We need 100,000 hard backs a year to go under the cloth of a toy mouse, where each takes a 100 N pounce and lets 940 nm light through to a receiver inside. In mm from the floor (z) and the mouse's middle (y), with x toward the tail, the cloth leaves a room 73 long (x −36 to 37), 43 wide and 30.4 high; the rim clamps a 0.4 cloth band on the chassis at z 3.7, which has 1.8 holes at (−20, ±12.2), (2, ±17.3) and (29.5, ±13.7) and screw seats at (−28.4, 0, 5.6) and (29.6, ±6.5, 13). Loads may land at z 10 on (−18.2, −5.8) and (−20.8, 4.4) and at z 15.8 on (18, ±11); a board with its top at z 15.7 must be held down on 1.5 pegs at (−13.7, 0) and (7.5, ±8) and backed behind a socket at (−9, 8.8), and sewn ends poke in at (−14.5, ±7) from above and at the tail, z 10.5 to 22.

Light has to pass and a cat has to be stopped, so this is a 1.2 mm shell in a translucent grade of ABS, moulded with all its posts pointing down along the pull.

Two round props and two ribs reach the four landing points, and lead a pounce to the structure below instead of into the board. Three tubes slip over the board's pegs and stop 0.15 mm above it; two thin posts back the socket when a cable is pushed in. Three more posts take 1.7 mm tapping screws from below.

Six 1.5 mm pegs under the rim pass through the cloth band into the chassis. The rim sits at z 4.0, which squeezes the band from 0.4 to 0.3 mm. Windows in the roof and tail make room for the sewn ends. The gate sits in a 0.7 mm deep pocket in the crown, so its stub can't rub the cloth, and the wall steps in underneath to keep its thickness.

CAD program (build123d, mm):

```python
"""Dome."""

import math
from build123d import *

RIB_DRAFT = 0.6
ADD, CUT, KEEP = Mode.ADD, Mode.SUBTRACT, Mode.INTERSECT
HEM_Z = 1.5
STITCH_Z = 4.8
RING_T = 0.4
RING_SQUEEZE = 0.25
COAT = [(HEM_Z, -37.6, 10, 38.2, 22.9, 2, 3.3), (3, -38, 10, 38.7, 23.2, 2, 3.3), (STITCH_Z, -37.5, 10, 38.1, 22.3, 2, 3.25),
        (8, -35.8, 9, 38, 21.9, 2.05, 3.2), (12, -33.1, 8, 38, 21.4, 2.1, 3), (16.5, -29.9, 6, 38, 20.2, 2.15, 2.8),
        (20.5, -26.9, 5, 37.5, 18.6, 2.25, 2.5), (24.5, -22.9, 5, 35.2, 15.9, 2.3, 2.3), (27.5, -17.8, 6, 31.4, 12.6, 2.25, 2.15),
        (29.9, -11, 6.5, 25.2, 8.6, 2.1, 2.05), (31.3, -3.6, 7, 18, 5, 2, 2), (31.9, 3, 7, 11.2, 1.9, 2, 2)]
WALL = 1.2
BELLY_Z = 2.5
FLOOR_Z = 3.7
RIM_Z = FLOOR_Z + RING_T * (1 - RING_SQUEEZE)
DOME = [(RIM_Z, -34.6, 9, 36, 20.2, 2, 3.2), (8, -32.6, 9, 35.7, 19.9, 2, 3.1), (12, -30.2, 9, 35.4, 19.4, 2, 3), (16, -27.4, 9, 35.1, 18.4, 2, 2.8),
        (19.5, -24.6, 9, 34.5, 16.9, 2, 2.5), (23, -21, 9, 32.8, 14.5, 2, 2.3), (26, -16, 8, 29.3, 11.3, 2, 2.1), (28.3, -9.8, 7, 23.7, 7.7, 2, 2),
        (29.7, -2.8, 7, 16.9, 4.4, 2, 2), (30.3, 3.4, 7, 10.7, 1.7, 2, 2)]
SMALL_SCREW = (1.7, 5, 3.2)
PILOT, TIP_ROOM = 0.8, 0.6
DOME_SCREWS = [(-28.4, 0, 5.6), (29.6, 6.5, 13), (29.6, -6.5, 13)]  # x, y, height of the joint
DOME_PEGS = [(x, side * y) for x, y in ((-20, 12.2), (2, 17.3), (29.5, 13.7)) for side in (-1, 1)]  # through the cloth band into the chassis
EAR_WINDOW, TAIL_WINDOW = (-16.5, -12.6, 3.4, 11.4), (3.6, 10.5, 22)  # room in the dome for the ends that the seams catch; the tail's: width, foot, top
DOME_GATE, GATE_POCKET = DOME[-1][2], (2.4, 0.7, 30)  # x of the pin gate in the crown; its pocket: diameter of the floor, depth, slope
AXLE_X = 18.0
RUN = 0.15
CASE_TOP = 13.3
PEG_D = 1.5
LID_Z = 8.8
KING_X = AXLE_X - 35
KING_Y = -5.0
PROPS = [(KING_X - 1.2, KING_Y - 0.8), (KING_X - 3.8, 4.4)]
RX_Z = 14.9
RX_T = 0.8
RX_POSTS = [(-13.7, 0), (7.5, 8), (7.5, -8)]
RX_USB = (-9, 8.8)
USB_PROPS = [(RX_USB[0], RX_USB[1] + side * 3.9) for side in (-1, 1)]
LIPO = (12.5, 19, 6.2)
POCKET_L, POCKET_TOP = LIPO[1] + 1.6, CASE_TOP + 2.5


def grown(height, draft):
    return abs(height) * math.tan(math.radians(draft))


def drafted(face, root, tip, draft, mode):
    """Extrudes a face from the height of its root toward its tip, narrowing."""
    up = Vector(0, 0, abs(tip - root))
    upright = Solid.extrude_taper(face, up, draft) if draft else Solid.extrude(face, up)
    add(Pos(0, 0, root) * (upright if tip > root else upright.mirror(Plane.XY)), mode=mode)


def rib(x0, x1, y0, y1, root, tip, draft=RIB_DRAFT, mode=ADD):
    """A block that has these sizes at its tip, and is wider at its root by the draft."""
    g = grown(tip - root, draft)
    drafted(Face.make_rect(x1 - x0 + 2 * g, abs(y1 - y0) + 2 * g).moved(Pos((x0 + x1) / 2, (y0 + y1) / 2)), root, tip, draft, mode)


def boss(x, y, d, root, tip, draft=RIB_DRAFT, mode=ADD):
    """A round boss, or with CUT a cored hole, of diameter d at its tip."""
    drafted(Face(Wire.make_circle(d / 2 + grown(tip - root, draft))).moved(Pos(x, y)), root, tip, draft, mode)


def lead_in(x, y, d, mouth, way, size=0.3):
    """The chamfer at the mouth of a hole that runs along z, way being 1 or -1."""
    boss(x, y, d - 0.1, mouth, mouth + way * (size + 0.05), 45, CUT)


def pilot_hole(x, y, screw, mouth, end):
    boss(x, y, PILOT * screw[0] - grown(end - mouth, RIB_DRAFT), mouth, end, mode=CUT)
    lead_in(x, y, PILOT * screw[0], mouth, math.copysign(1, end - mouth), 0.2)


def ring(half, height, like=None):
    """A smooth closed outline through half its points and their mirror images; like: the outline whose spacing it keeps."""
    whole = lambda h: (h + [(x, -y) for x, y in h[-2:0:-1]])[len(h) - 1:] + h[:-1]
    spots, run = whole(like or half), [0]
    for a, b in zip(spots, spots[1:] + spots[:1]):
        run.append(run[-1] + math.dist(a, b))
    return Wire([Edge.make_spline([Vector(x, y, height(x)) for x, y in whole(half)], periodic=True, parameters=run)])


def plan_points(row):
    z, nose, wide, tail, half, front, rear = row
    points = []
    for k in range(15):
        end, n = (nose, front) if k < 7 else (tail, rear)
        c, s = abs(math.cos(k * math.pi / 14)), abs(math.sin(k * math.pi / 14))
        r = (c ** n + s ** n) ** (-1 / n)
        points.append((wide + (end - wide) * r * c, round(half * r * s, 6)))
    return points


def plan(row, z=None):
    return ring(plan_points(row), lambda x: row[0] if z is None else z, plan_points(COAT[3]))


def inside(rows, wall):
    """The rows of the room that a wall leaves inside a hump."""
    z0, nose0, wide0, tail0, half0 = rows[0][:5]
    up, fore, aft = 1 - wall / (rows[-1][0] - z0), 1 - 1.15 * wall / (wide0 - nose0), 1 - wall / (tail0 - wide0)
    return [(z0 + (z - z0) * up, wide + (nose - wide) * fore, wide, wide + (tail - wide) * aft, half * (1 - wall / half0), *full) for z, nose, wide, tail, half, *full in rows]


def halved(rows):
    """The rows with a smooth one between each two."""
    beyond = lambda a, b, c: [3 * u - 3 * v + w for u, v, w in zip(a, b, c)]
    more, out = [beyond(*rows[:3]), *rows, beyond(*rows[:-4:-1])], [rows[0]]
    for four in zip(more, more[1:], more[2:], more[3:]):
        out += [[(9 * (b + c) - a - d) / 16 for a, b, c, d in zip(*four)], four[2]]
    return out


def hump(rows):
    return Solid.make_loft([plan(row) for row in halved(rows)])


crown, (pocket_d, depth, slope) = DOME[-1][0], GATE_POCKET
with BuildPart() as posts:
    for x, y, z in DOME_SCREWS:
        boss(x, y, 2.1 * SMALL_SCREW[0], DOME[-1][0], z)
        pilot_hole(x, y, SMALL_SCREW, z, z + SMALL_SCREW[1] - WALL + TIP_ROOM)
    for x, y in PROPS:  # these props, and the two ribs after them, lead a pounce straight down to the four landing points
        boss(x, y, 2.6, DOME[-1][0], LID_Z + WALL)
    for side in (-1, 1):
        rib(AXLE_X - 3, AXLE_X + 3, side * (POCKET_L / 2 + 0.2), side * (POCKET_L / 2 + 0.2 + WALL), DOME[-1][0], POCKET_TOP)
    for x, y in USB_PROPS:  # they back the charge socket
        boss(x, y, 1.8, DOME[-1][0], RX_Z + RX_T + RUN)
    for x, y in DOME_PEGS:
        boss(x, y, 3, DOME[4][0], RIM_Z)
    for x, y in RX_POSTS:  # tubes that hold the board down on its pegs
        boss(x, y, 3.5, DOME[-1][0], RX_Z + RX_T + RUN)
        boss(x, y, PEG_D + RUN, RX_Z + RX_T + RUN, RX_Z + 7.5, mode=CUT)
        lead_in(x, y, PEG_D + 0.2, RX_Z + RX_T + RUN, 1)
    boss(DOME_GATE, 0, pocket_d + WALL, crown, crown - depth - WALL, slope)  # keeps the wall even under the gate's pocket
    add(hump(inside(DOME, WALL / 2)), mode=KEEP)
with BuildPart() as piece:
    add(hump(DOME))
    add(hump(inside(DOME, WALL)), mode=CUT)
    add(posts.part)
    boss(DOME_GATE, 0, pocket_d, crown + 0.1, crown - depth, slope, CUT)  # the gate's vestige stays below the crown, clear of the plush
    for x, y in DOME_PEGS:
        boss(x, y, PEG_D, RIM_Z, BELLY_Z + 0.2, 0)
    for side in (-1, 1):
        rib(*EAR_WINDOW[:2], side * EAR_WINDOW[2], side * EAR_WINDOW[3], DOME[3][0], DOME[-1][0], 0, CUT)
    rib(DOME[5][3] - 1.5, DOME[0][3] + 1, -TAIL_WINDOW[0] / 2, TAIL_WINDOW[0] / 2, *TAIL_WINDOW[1:], 0, CUT)

result = piece.part
```
